Moving jaw of a toy robot's right hand: the outer half of a rounded hand about 39 wide and 42 long. A child opens it 30 degrees and a spring shuts it on things of up to 20 g. In mm from the wrist's axis and the lower face of the cuff above the hand: outward, rearward, down.
- Hinge: an eye on the wrist, 4 thick, centred at (11, 0, 9), radius 3.9, bore 3.15. The steel pin is 3 thick and 18 long, goes in from the rear, and is knurled to 3.2 at its rear end.
- Torsion spring around the pin, just behind the eye: coil 5 across and 4.3 long. Its short leg, 5.5 long, bears on this part, the long one on a ledge of the wrist that reaches 5.2 rearward.
- Stop: a web of the wrist, 4 thick, runs inward and up from the eye through the top of this part. Its outer edge slants 30 degrees from upright and passes 0.5 outside the pin's axis. The top wall of the open jaw lies on it, about 5 above the pin.
- The fixed jaw meets it at the tip, 38 down, and leaves room between them for something 10 thick.
- 70 N on the tip when fully open.
- White; 50,000 a year.

The thumb is seen from outside and full of hinge inside, so it is a white ABS shell, 1.8 mm thick, open toward the fixed jaw. Its rim curves back by 5.2 mm at 22 down, half of the space for the object.

Three cheeks, each 2.1 mm thick, carry the pin. One stands 0.3 mm in front of the eye, so the pin's free length there is short. The others are further out, in front and behind. Their bores are 2.98 mm, and the knurl bites into the rear cheek. The skin behind it has a 3.4 mm hole that lets the knurl through.

Between eye and rear cheek lies a nest with floor, back and roof. It holds the coil in line for the pin during assembly, and the short leg bears on its floor. Shallow grooves near the tip mark the fingers.

The jaw draws along its opening; one slide makes the pin hole, which runs across it.

CAD program (CadQuery, mm):

```python
"""Right thumb, about the brief's datum: outward is -X, rearward +Y and down -Z."""

import math
import cadquery as cq

WALL = 2.0
SLOPE = math.tan(math.radians(0.7))  # least draft
RUNS = 0.2
KNURL_GRIP = 0.02  # a bore that takes a knurl is this much under size; the crests, 0.2 over size, are left off
HAND = ((-42, -4.5, 4.5, 2.8, 2), (-39.5, -11, 11, 8, 2.1), (-33, -16.3, 16.3, 13, 2.3), (-21, -19.3, 19.3, 16.3, 2.5),
        (-10, -19, 19, 16.5, 2.6), (-4, -16, 16, 14, 2.4), (-1, -11, 11, 10, 2.2))
HAND_TOP, JAW_WALL, JAW_SLIT, JAW_GAP = -3.1, 1.8, 1.3, (-9, -22, -38, 5.2)  # gap: top, middle, bottom, half width
JAW_GROOVE_PITCH, JAW_GROOVE_TOP = 7, -25
THUMB_PIVOT = (-11, -9)
THUMB_PIN = 18
THUMB_PIN_D = 3
THUMB_NOTCH = 0.5
THUMB_CHEEKS = ((-4.4, -2.3), (-9, -6.9), (6.9, 9))
THUMB_CHEEK_REACH = (5.5, 4.2)
JAW_WIRE = 0.8
JAW_COIL_R = 2.1
LEG_SEAT = (4.5, 5.2)
LEDGE = 1.3


def sin(degrees):
    return math.sin(math.radians(degrees))


def cos(degrees):
    return math.cos(math.radians(degrees))


def block(x, y, z, lean):
    """A box over three spans. It has these sizes at its first x, and from there widens (1) or narrows (-1) by the draft."""
    wide, high, length = abs(y[1] - y[0]), abs(z[1] - z[0]), x[1] - x[0]
    grow = 2 * lean * SLOPE * abs(length)
    return (
        cq.Workplane("YZ", origin=(x[0], sum(y) / 2, sum(z) / 2))
        .rect(wide, high)
        .workplane(offset=length)
        .rect(wide + grow, high + grow)
        .loft(ruled=True)
    )


def about(middle, size):
    return middle - size / 2, middle + size / 2


def eased(rows, step):
    """Rows at even steps, on curves that pass through the given ones and never overshoot them."""
    spans = [math.hypot(b[0] - a[0], max(abs(v - u) for u, v in zip(a[1:4], b[1:4]))) for a, b in zip(rows, rows[1:])]
    rates = [[(v - u) / h for u, v in zip(a, b)] for a, b, h in zip(rows, rows[1:], spans)]
    slopes = [rates[0], *([2 * p * q / (p + q) if p * q > 0 else 0 for p, q in zip(a, b)] for a, b in zip(rates, rates[1:])), rates[-1]]
    out, count = [], round(sum(spans) / step)
    for i in range(count + 1):
        s, k = i * sum(spans) / count, 0
        while k < len(spans) - 1 and s > spans[k]:
            s, k = s - spans[k], k + 1
        t, h = s / spans[k], spans[k]
        out.append([(1 + 2 * t) * (1 - t) ** 2 * a + t * (1 - t) ** 2 * h * p + t * t * (3 - 2 * t) * b + t * t * (t - 1) * h * q
                    for a, b, p, q in zip(rows[k], rows[k + 1], slopes[k], slopes[k + 1])])
    return out


def loop(points):
    edge = cq.Edge.makeSpline(points, periodic=True, parameters=list(range(len(points) + 1)))
    return cq.Wire.assembleEdges([edge])


def skin(rows, inset, step):
    """A smooth body lofted through rows, inset under its skin."""
    count, grid, sections = 24, [], []
    turns = [360 * k / count for k in range(count)]
    for z, x0, x1, depth, full in eased(rows, step):
        reach = [(abs(cos(t)) ** full + abs(sin(t)) ** full) ** (-1 / full) for t in turns]
        grid.append([cq.Vector((x0 + x1) / 2 + (x1 - x0) / 2 * r * cos(t), depth * r * sin(t), z) for t, r in zip(turns, reach)])
    for i, ring in enumerate(grid):
        below, above = grid[max(i - 1, 0)], grid[min(i + 1, len(grid) - 1)]
        points = [p - (ring[(k + 1) % count] - ring[k - 1]).cross(above[k] - below[k]).normalized() * inset for k, p in enumerate(ring)]
        if i in (0, len(grid) - 1):
            level = sum(q.z for q in points) / count
            points = [cq.Vector(p.x, p.y, level) for p in points]
        sections.append(loop(points))
    return cq.Workplane(obj=cq.Solid.makeLoft(sections))


def jaw_body(inset):
    return skin(HAND, inset, 3).intersect(block((3, -30), about(0, 60), (-60, HAND_TOP - inset), -1))


def jaw_gap():
    """All that lies on the far side of the jaw's rim."""
    top, middle, bottom, wide = JAW_GAP
    return (
        cq.Workplane("XZ")
        .moveTo(-JAW_SLIT, top)
        .threePointArc((-wide, middle), (-0.03, bottom))
        .lineTo(-0.03, -80)
        .lineTo(40, -80)
        .lineTo(40, 40)
        .lineTo(-JAW_SLIT, 40)
        .close()
        .extrude(50, both=True)
    )


def thumb_notch():
    """It straddles the wrist's web, which keeps the thumb from sliding, and widens where the spring's leg and its ledge pass."""
    x, deep = THUMB_PIVOT[0], (0, HAND_TOP - 2.8)
    return [block((0, x - THUMB_NOTCH), about(0, 2 * WALL + 0.5), deep, -1), block((0, x + 3.2), (0, LEG_SEAT[1] + 0.5), deep, -1)]


def thumb_pin_hole(mouth=20):
    """The cheeks grip the pin; the skin lets its knurl through."""
    x, z = THUMB_PIVOT
    end = THUMB_PIN / 2 + 0.2
    bore = cq.Workplane("XZ", origin=(x, -end, z)).circle((THUMB_PIN_D - KNURL_GRIP) / 2).extrude(-(THUMB_PIN + 1))
    return bore.union(cq.Workplane("XZ", origin=(x, end, z)).circle(THUMB_PIN_D / 2 + RUNS).extrude(-mouth))


x, z = THUMB_PIVOT
inside = jaw_body(1.1)
part = jaw_body(0).cut(jaw_body(JAW_WALL)).cut(jaw_gap())

groove_floor = skin(HAND, 0.5, 3)
for k in (-1, 0, 1):
    part = part.cut(block((-0.9, -25), about(k * JAW_GROOVE_PITCH, 0.9), (JAW_GROOVE_TOP, -50), 1).cut(groove_floor))

for notch in thumb_notch():
    part = part.cut(notch)

for y in THUMB_CHEEKS:
    part = part.union(inside.intersect(block((x + THUMB_CHEEK_REACH[0], -25), y, (z - THUMB_CHEEK_REACH[1], 0), 1)))

# the spring's nest holds its coil in line for the pin: a floor, on which the short leg bears, a back and a roof
coil_r, wide = JAW_COIL_R + JAW_WIRE / 2, (WALL + 0.4, THUMB_CHEEKS[-1][0] + 0.6)
nest = [(x + 1, (z - coil_r - 0.05, z - coil_r - LEDGE)), (x - coil_r - 0.1, about(z + 0.3, LEDGE)), (x + 1, (z + coil_r + 0.1, HAND_TOP - 1))]
for front, high in nest:
    part = part.union(inside.intersect(block((front, -25), wide, high, 1)))

result = part.cut(thumb_pin_hole())
```
